On a robot's arm carriage, a taper roller bearing sits in an upright lug. This piece closes the lug's outer side and holds the bearing's preload.
- Lug: flat outer face, rounded at 54 mm radius about the bearing, with six M8 threads on an 88 mm circle, the first level with the centre.
- Behind it a loose ring, 60 to 67.8 mm across, stands against the bearing's outer ring. This piece must press on it evenly.
- Thrust from the bearing: up to 4 kN, changing as the arm swings.
- Flour or cement dust outside, grease inside.
- A frame wall stands 55 mm beyond the lug's face; screws are reached through holes in it.
- Make 200 a year.

A flat disc does both jobs. At 108 mm across it covers the lug's round end exactly, and six 9 mm holes match the M8 threads.

Thickness follows from the thrust. The ring pushes at a radius of 32 mm and the screws hold at 44, so the lever is 12 mm. Spread round the ring, 4 kN is 20 N per millimetre, which bends each millimetre of plate with 240 N mm. At 8 mm thick that makes 240 × 6 / 8² = 22 MPa, so the disc stays flat enough to press evenly. Each screw carries about 0.7 kN.

S235 plate, laser-cut with its holes, needs no machining, because the loose ring's length sets the preload. There is no centre hole, so no dust gets in that way.

CAD program (CadQuery, mm):

```python
"""Foot cover."""

import cadquery as cq

CLEAR = {3: 3.4, 4: 4.5, 5: 5.5, 6: 6.6, 8: 9, 10: 11, 12: 13.5, 20: 22}
FOOT_LUG_R = 54
FOOT_COVER_PCD = 88
FOOT_COVER_T = 8

cover = (
    cq.Workplane("XY")
    .circle(FOOT_LUG_R)
    .extrude(FOOT_COVER_T)
    .faces(">Z")
    .workplane(origin=(0, 0, FOOT_COVER_T))
    .polarArray(FOOT_COVER_PCD / 2, 0, 360, 6)
    .hole(CLEAR[8])
)

result = cover
```
